A double-acting air cylinder, built flat to fit a narrow clamp, has an oval bore of 32 × 68 mm with round ends. Its piston carries a two-lip rubber seal 5 mm wide, whose groove floor lies 3.5 mm in from the bore, and a guide strip 5.5 × 1.5 mm. On one side it seats on the rod's shoulder, with a round spigot of 9.95 mm, 9 mm long, tapped M6, and an O-ring of 1.5 mm cord that seals the spigot's end. On the other side a damper, on the same axis, stops the stroke by meeting the M6 screw's head, 4 mm high on a 1.6 mm washer. Air at up to 6 bar gives 1,174 N. The rod's angle about its axis is not controlled. The clamp's length is tight; 1,500 a year.

Since the rod may arrive at any angle, the piston must not be keyed to it. A plain 10 mm bore fits over the spigot, and in the tube the piston finds its own angle before the screw is tightened. The bore is 10.2 mm deep for a 9 mm spigot; the 1.2 mm left squeezes the O-ring.

I mill it from 6061-T6, with the oval, both grooves and the rod's seat cut in one holding, so that they share an axis. The body is 0.3 mm smaller than the bore all round, so only the guide strip and the seal touch the tube.

The thickness of 21 mm is what the grooves need, with 4 mm between them and about 3 mm outside each. A recess 17 mm wide and 5 mm deep sinks washer and screw, which saves length, but the head still stands 0.6 mm proud, so the damper meets steel. Between recess and bore, 5.8 mm of metal is clamped.

The model, in CadQuery:

```python
"""Piston."""

import cadquery as cq

LEAD, RING_EDGE = 0.5, 0.3  # chamfers of the piston's outer edges, and of its bore's mouth
BORE_W, BORE_H = 32, 68  # flat oval with the area of a 50 mm bore
M6_HOLE = 6.6
PISTON_T = 21
PISTON_PLAY = 0.3
PISTON_BORE, PISTON_BORE_DEPTH, PISTON_SINK_D, PISTON_SINK = 10, 10.2, 17, 5  # it turns on the rod until its screw is tight
SEAL_Z = 5.5
SEAL_GROOVE_W = 5.4
SEAL_GROOVE_DEPTH = 3.5
RING_Z = 15
RING_GROOVE_W = 5.6
RING_GROOVE_DEPTH = 1.65
PISTON_GROOVES = [(SEAL_Z, SEAL_GROOVE_W, SEAL_GROOVE_DEPTH), (RING_Z, RING_GROOVE_W, RING_GROOVE_DEPTH)]


def oval(height, grow=0):
    """The cylinder's bore, grown on all sides."""
    return cq.Workplane("XY").slot2D(BORE_H + 2 * grow, BORE_W + 2 * grow, 90).extrude(height)


def oval_band(height, inner, outer):
    return oval(height, outer).cut(oval(height, inner))


piston = oval(PISTON_T, -PISTON_PLAY).faces("|Z").edges().chamfer(LEAD)
for z, width, depth in PISTON_GROOVES:
    piston = piston.cut(oval_band(width, -depth, 0).translate((0, 0, z - width / 2)))

piston = (
    piston.faces("<Z")
    .workplane(origin=(0, 0, 0))
    .hole(PISTON_BORE, PISTON_BORE_DEPTH)
    .faces("<Z")
    .edges(cq.selectors.RadiusNthSelector(0))
    .chamfer(RING_EDGE)
    .faces(">Z")
    .workplane(origin=(0, 0, PISTON_T))
    .cboreHole(M6_HOLE, PISTON_SINK_D, PISTON_SINK)
)

result = piston
```
